This plate closes the underside of a road robot's battery box and carries its contents through spray and 3 g bumps; 60 are needed a year. From the box's middle (x along, y across), 40 mm wide rails have M6 threads at x 0, ±200, ±400 on y ±480; x ±112.5, ±337.5 on y ±240; and y ±112.5, ±382.5 on x ±485. Corner covers run from (±507,±500) to (±622.5,±300), bulkheads stand at x ±640, and side plates, from y ±280 to ±300, stand on the plate between the rails at x ±485 and the bulkheads. An 88 kg battery, 730×430 mm, has M8 feet at x 0, ±320, y ±195. Boxes, each with two M6 feet 12 mm inside the edges at its (−x,−y) and (+x,+y) corners, stand at (−145,410) 66×66, (−28,410) 60×40, (89,410) 66×66, (236,410) 120×90, (−380,400) 150×80, (270,−420) 90×60 and (−190,−400) 90×70. M6 brackets sit at (−330,−443), (−330,−307), (−46,−370) and (126,−370), and a 12 mm aerial stud at (370,−420).

The battery sets the thickness. At 3 g it presses with 2.6 kN on a plate that hangs under the inner rails by two rows of M6 screws, 480 mm apart. Spread evenly over its 730×430 mm base, that bends a 4 mm plate to about 88 MPa, well within 5052-H32, which yields at 160 MPa or more. The real stress is lower, since the battery's feet stand only 45 mm inside the rows of screws.

The plate is flat and laser-cut, with no bends. Its outline follows the side rails and the corner covers, 1,275 × 1,000 mm with cut corners, and stops 2.5 mm short of each bulkhead.

All fixings pass through from below: 6.6 mm holes for M6, 9 mm for M8 and 12.5 mm for the aerial. Fourteen 10 mm drains let out rain that gets into the box. Four of them, at (±540,±340), serve the corner pockets between the side plates and the corner covers, which the other ten don't reach and where water could otherwise leave only by the seams. The cut edges are brushed and the plate is anodised against road spray.

The model, in CadQuery:

```python
"""Belly plate."""

import math
import cadquery as cq

FRAME_L = 1010
FRAME_W = 1000
RAIL_W = 40
CROSS_X, SIDE_Y = (FRAME_L - RAIL_W) / 2, (FRAME_W - RAIL_W) / 2
INNER_Y = 240
DECK_L = 1275
BELLY_T = 4
SIDE_SCREWS, INNER_SCREWS, CROSS_SCREWS = (-400, -200, 0, 200, 400), (-337.5, -112.5, 112.5, 337.5), (-382.5, -112.5, 112.5, 382.5)
CROSS_LANES = (80, 125, 170)
CORNER_ANGLE = 60
CORNER_X = 507
MODULE_W = 600
MODULE_Y = MODULE_W / 2
AUX_BATTERY = (-330, -375, 151, 98, 95)
CONTROLLER = (40, -370, 150, 104, 48)
CONVERTER, RECEIVER, FUSE_BOX = (-380, 400, 150, 80, 55), (270, -420, 90, 60, 36), (-190, -400, 90, 70, 55)
LINK_GAP = 54


def next_to(unit, length, width, height):
    return unit[0] + unit[2] / 2 + LINK_GAP + length / 2, unit[1], length, width, height


DISCONNECT = (-145, 410, 66, 66, 85)
FUSE = next_to(DISCONNECT, 60, 40, 72)
CONTACTOR = next_to(FUSE, 66, 66, 80)
FUSE_BLOCK = next_to(CONTACTOR, 120, 90, 115)
AERIAL, AERIAL_STUD = (370, -420), 12  # it hangs under the belly plate, outside the metal box
BATTERY_FEET = [(x, y) for x in (-320, 0, 320) for y in (-195, 195)]
STRAP_T = 2
STRAP_SCREW = 17
CASE_EAR = 86
DRAINS = [*[(x * (DECK_L / 2 - 60), y * CROSS_LANES[1]) for x in (-1, 1) for y in (-1, 1)], *[(x * 410, y) for x in (-1, 1) for y in (-300, 0, 300)],
          *[(x * 540, y * 340) for x in (-1, 1) for y in (-1, 1)]]  # the last four drain the corner pockets outside the side plates
BOTH = (-1, 1)
CLEAR = {3: 3.4, 4: 4.5, 5: 5.5, 6: 6.6, 8: 9, 10: 11}


def mirrored(half):
    """An outline from its half on the +x side."""
    return [*half, *[(-x, y) for x, y in reversed(half)]]


SKIN_SCREWS = [p for s in BOTH for p in [*[(x, s * SIDE_Y) for x in SIDE_SCREWS], *[(x, s * INNER_Y) for x in INNER_SCREWS], *[(s * CROSS_X, y) for y in CROSS_SCREWS]]]
CORNER_END = CORNER_X + (FRAME_W - MODULE_W) / 2 / math.tan(math.radians(CORNER_ANGLE))


def deck_outline():
    quarter = [(DECK_L / 2, MODULE_Y), (CORNER_END, MODULE_Y), (CORNER_X, FRAME_W / 2)]
    return mirrored([*[(x, -y) for x, y in reversed(quarter)], *quarter])


def feet(unit):
    """Where a box is screwed down, from its middle."""
    return [(s * (unit[2] / 2 - 12), s * (unit[3] / 2 - 12)) for s in BOTH]


BAY_UNITS = {"Service disconnect": DISCONNECT, "Main fuse": FUSE, "Contactor": CONTACTOR, "Fuse block": FUSE_BLOCK, "Converter": CONVERTER, "Radio receiver": RECEIVER,
             "Fuse box": FUSE_BOX}
UNIT_SCREWS = [(u[0] + x, u[1] + y) for u in BAY_UNITS.values() for x, y in feet(u)]
STRAP_SCREWS = [(AUX_BATTERY[0], AUX_BATTERY[1] + s * (AUX_BATTERY[3] / 2 + STRAP_T + STRAP_SCREW)) for s in BOTH]
EAR_SCREWS = [(CONTROLLER[0] + s * CASE_EAR, CONTROLLER[1]) for s in BOTH]

plate = (
    cq.Workplane("XY")
    .polyline(deck_outline())
    .close()
    .extrude(BELLY_T)
    .edges("|Z and (>X or <X)")
    .fillet(2)
    .edges("|Z and (>Y or <Y)")
    .fillet(3)
)

result = (
    plate.faces(">Z")
    .workplane(origin=(0, 0, BELLY_T))
    .pushPoints([*SKIN_SCREWS, *UNIT_SCREWS, *STRAP_SCREWS, *EAR_SCREWS])
    .hole(CLEAR[6])
    .pushPoints(BATTERY_FEET)
    .hole(CLEAR[8])
    .pushPoints(DRAINS)
    .hole(10)
    .pushPoints([AERIAL])
    .hole(AERIAL_STUD + 0.5)
)
```
